- Left ear of a floor-cleaning robot whose head looks like a cat's. It is there to be seen, from the front above all.
- Datum: the seat's centre on the head's surface, with z square outward, x toward the robot's flank and y rearward.
- The head is a painted shell 3.2 mm thick. Its surface, supplied as a file, curves both ways and lies about 7 mm lower at x = ±50. A 4 mm hole on the datum can be reached from inside the head.
- Looks: pointed, leaning toward the crown, with a hollowed front; 40 to 60 mm high, at most 115 mm wide and 60 mm deep. No fastener or open joint may show.
- Guests will take hold of it. It is wiped with household cleaner.
- 2,000 a year.

Every section of the ear differs, and it must match a painted head, so it is injection moulded in ABS and painted.

It is a cup, open toward the head. It narrows from about 100 mm at the seat to 18 mm at its tip, 52 mm up, so its outside and its inside leave the mould along z. The hollow in the front does too: its upper wall leans rearward by 1.8° as it rises. Leaning forward by as much, it would be an undercut of about 0.14 mm that would catch and scuff the edge most seen. The side walls are about 2 mm. The front wall is 4 mm measured rearward, because the hollow in its face takes 2 mm of that; above the hollow it thins to 2 mm at the tip. The inside rises to z = 50, 2 mm below the tip, with 2 to 3 mm left at its sides and back. If it ended 6 mm below the tip, a lump three times as thick as the side walls would sink where it is seen.

The open edge is cut to the head's own surface, less 0.1 mm for glue, so the joint stays closed on the double curve.

One boss stands on the datum. Its blind hole, 3.0 tapering to 2.45 mm, takes a 3.5 mm tapping screw from inside the head. The screw pulls the ear down, and the glued, curved edge keeps it from turning. The hole runs 32 mm deep, well past the screw, to keep the boss from being a thick lump.

CAD program (build123d, mm):

```python
"""Left ear."""

import functools
import math
from build123d import *

FRONT = -1
SKIN = [(25, 245.5, 260, 244, 2.95, 2.4), (90, 243.3, 254, 238, 2.6, 2.4), (140, 239, 245, 231, 2.3, 2.4), (180, 232, 235, 223, 2.1, 2.4),
        (230, 219, 221, 210, 2, 2.35), (290, 199, 201, 190, 1.95, 2.3), (345, 183, 184, 175, 1.9, 2.25), (390, 178, 178, 171, 1.9, 2.2),
        (430, 182, 181, 177, 1.9, 2.15), (470, 187, 185, 186, 1.95, 2.15), (545, 191, 188, 196, 2.05, 2.1), (610, 183, 178, 188, 2.1, 2.1),
        (660, 160, 155, 163, 2.1, 2.1), (700, 121, 116, 122, 2.1, 2.1), (725, 75, 72, 75, 2.05, 2.05), (739.3, 21, 20, 21, 2, 2)]
BROW, BROW_Z, BROW_W, BROW_H = 18, 679, 66, 26  # the swelling round the forehead camera
LEAN = 0.02  # draft of the flanks at the seam
BOND = 0.1
EAR_X, EAR_Z = 128, 684
EAR = [(-15, -52, 53, 28), (-1, -49, 48, 27), (14, -45, 40, 24), (28, -40, 30, 20), (40, -35, 19, 16), (48, -29, 7, 12), (52, -22, -4, 9)]  # height over the head, inner and outer edge, back
EAR_FACE, EAR_RAKE, EAR_WALL = -17.5, 0.4, 2
EAR_KNEE = 4.4  # y at which the front of the inside turns upright, just behind the boss
EAR_DISH = [(38, 1), (26, 20), (8, 35), (-10, 42), (-24, 34), (-33, 16), (-37, 2)]


def polar(r, degrees, at=(0, 0)):
    return at[0] + r * math.cos(math.radians(degrees)), at[1] + r * math.sin(math.radians(degrees))


def rod(a, b, d, d_end=None):
    """A cylinder, or a cone, from a to b."""
    a, b = Vector(a), Vector(b)
    place = Plane(a, z_dir=b - a)
    return Solid.make_cylinder(d / 2, (b - a).length, place) if d_end in (None, d) else Solid.make_cone(d / 2, d_end / 2, (b - a).length, place)


SKIN_RUN = [sum(math.dist(a[:2], b[:2]) for a, b in zip(SKIN[:k], SKIN[1:])) for k in range(len(SKIN))]


@functools.cache
def skin_bends():
    """Second derivatives of the natural spline through each column of SKIN."""
    u, bends = SKIN_RUN, [[0.0] * 6 for _ in SKIN]
    for _ in range(60):
        for k in range(1, len(SKIN) - 1):
            a, b = u[k] - u[k - 1], u[k + 1] - u[k]
            bends[k] = [(6 * ((r - q) / b - (q - p) / a) - a * m - b * n) / (2 * (a + b)) for p, q, r, m, n in zip(*SKIN[k - 1:k + 2], bends[k - 1], bends[k + 1])]
    return bends


def skin_row(u, inset=0.0):
    """The row at the distance u up the flank, moved inward by inset."""
    if inset:
        here, ahead = skin_row(u), skin_row(u + 0.01)
        rate = [(b - a) / (ahead[0] - here[0]) for a, b in zip(here, ahead)]
        drop = inset * rate[1] / math.hypot(1, rate[1])
        return [here[0] + drop, *(here[i] + rate[i] * drop - inset * math.hypot(1, rate[i]) for i in (1, 2, 3)), *here[4:]]
    k = max(0, min(sum(r <= u for r in SKIN_RUN), len(SKIN) - 1) - 1)
    h = SKIN_RUN[k + 1] - SKIN_RUN[k]
    t = (u - SKIN_RUN[k]) / h
    return [(1 - t) * p + t * q + h * h / 6 * (((1 - t) ** 3 - 1 + t) * m + (t ** 3 - t) * n) for p, q, m, n in zip(*SKIN[k:k + 2], *skin_bends()[k:k + 2])]


def solve(f, low, high):
    """Where the rising function f passes zero."""
    for _ in range(40):
        low, high = ((low + high) / 2, high) if f((low + high) / 2) < 0 else (low, (low + high) / 2)
    return low


def skin_at(z, inset=0.0):
    return solve(lambda u: skin_row(u, inset)[0] - z, -10, SKIN_RUN[-1])


def skin_point(row, side, degrees):
    z, half, deep, n = row[0], row[1], row[2 if side == FRONT else 3], row[4 if side == FRONT else 5]
    c, s = polar(1, degrees)
    q = (abs(c) ** n + abs(s) ** n) ** (-1 / n)
    x, y = (half - LEAN * deep * s * q) * c * q, deep * s * q
    brow = BROW * math.exp(-((z - BROW_Z) / BROW_H) ** 2 - abs(x / BROW_W) ** 3) * s * (side == FRONT)
    return Vector(x, side * (y + brow), z)


def skin_y(x, z, side, inset=0.0):
    row = skin_row(skin_at(z, inset), inset)
    return skin_point(row, side, solve(lambda t: abs(x) - skin_point(row, side, t).X, 0, 90)).Y


@functools.cache
def skin(side, inset, z0, z1):
    """The front or rear half of the body as a solid, from z0 to z1; it reaches a little past the seam."""
    u0, u1 = skin_at(z0), skin_at(z1)
    count, past, wires = max(round((u1 - u0) / 19), 5), 2 + abs(inset) / 3, []
    for k in range(count + 1):
        row = skin_row(u0 + (u1 - u0) * k / count, inset)
        over = math.degrees(past / row[1])
        points = [skin_point(row, side, -over + (180 + 2 * over) * i / 22) for i in range(23)]
        points = [Vector(p.X, -side * past, p.Z) if p in (points[0], points[-1]) else p for p in points]
        ways = [Vector(-LEAN, side, 0), Vector(-LEAN, -side, 0)]
        reach = (points[1] - points[0]).length
        wires.append(Wire([Edge.make_spline(points, [w * reach for w in ways], parameters=list(range(23)), scale=False), Edge.make_line(points[-1], points[0])]))
    return Solid.make_loft(wires)


def skin_normal(x, z):
    """A point of the front skin and the outward normal there."""
    p, a, b = (Vector(x + i, skin_y(x + i, z + k, FRONT), z + k) for i, k in ((0, 0), (0.1, 0), (0, 0.1)))
    return p, (a - p).cross(b - p).normalized()


CROWN = SKIN[-1][0]
EAR_ROOT, EAR_WAY = skin_normal(EAR_X, EAR_Z)
EAR_PLANE = Plane(EAR_ROOT, (EAR_WAY.Z, 0, -EAR_WAY.X), EAR_WAY)


def ear_body(inset):
    wires = []
    for w, u0, u1, back in EAR:
        w -= inset * (1 if w > 40 else 0.3 if w > 0 else 1)
        face = EAR_FACE + EAR_RAKE * w + 2 * inset
        half, deep = (u1 - u0) / 2 - 1.1 * inset, back - 1.15 * inset
        mid = min(face + 2.5, deep)  # the inside of the tip is shallow
        points = []
        for k in range(24):
            c, s = polar(1, 15 * k)
            q = (abs(c) ** 2.4 + abs(s) ** 2.4) ** (-1 / 2.4)
            points.append(((u0 + u1) / 2 + half * c * q, mid + s * q * (max(deep - mid, 1) if s > 0 else 4.5), w))
        wires.append(Wire([Edge.make_spline(points, periodic=True, parameters=list(range(25)))]))
    body = Solid.make_loft(wires)
    return body.cut(ear_front(2 * inset)) if inset else split(body, ear_face(0), keep=Keep.BOTTOM, mode=Mode.PRIVATE)


def ear_face(depth):
    return Plane((0, EAR_FACE + depth, 0), (1, 0, 0), (0, -1, EAR_RAKE))


def ear_front(depth):
    """What lies before the inside: it follows the face, then turns almost upright, so that the front wall thins toward the tip."""
    side = [(-60, -30), (EAR_FACE + depth - 30 * EAR_RAKE, -30), (EAR_KNEE, (EAR_KNEE - EAR_FACE - depth) / EAR_RAKE), (EAR_KNEE + 0.3, 55), (-60, 55)]
    return Solid.extrude(Face(Wire.make_polygon([(-80, *p) for p in side])), (160, 0, 0))


def head_under_ear(inset):
    return EAR_PLANE.to_local_coords(skin(FRONT, inset, 615, CROWN - 4))


@functools.cache
def make_left_ear():
    dish = [Vector(u, EAR_FACE + 2 + EAR_RAKE * (w - 5), w - 5) for u, w in EAR_DISH]
    sill = Edge.make_three_point_arc(dish[-1], Vector(0, EAR_FACE + 2 + EAR_RAKE * 3, 3), dish[0])
    boss = rod((0, 0, -25), (0, 0, 45), 6.4, 7.4) - rod((0, 0, -1), (0, 0, 32), 3, 2.45)
    with BuildPart() as ear:
        add(ear_body(0))
        add(ear_body(EAR_WALL) - boss, mode=Mode.SUBTRACT)
        add(Solid.extrude(Face(Wire([Edge.make_spline(dish), sill])), (0, 0.25, 8)), mode=Mode.SUBTRACT)  # rearward as it rises, to leave the mould
        add(Solid.extrude(Face.extrude(sill, (0, -4, 0)), (0, 0.4, 7)), mode=Mode.SUBTRACT)  # it leans a little more, so that no fin stays on the sill
        add(head_under_ear(-BOND), mode=Mode.SUBTRACT)
    return ear.part


result = make_left_ear()
```
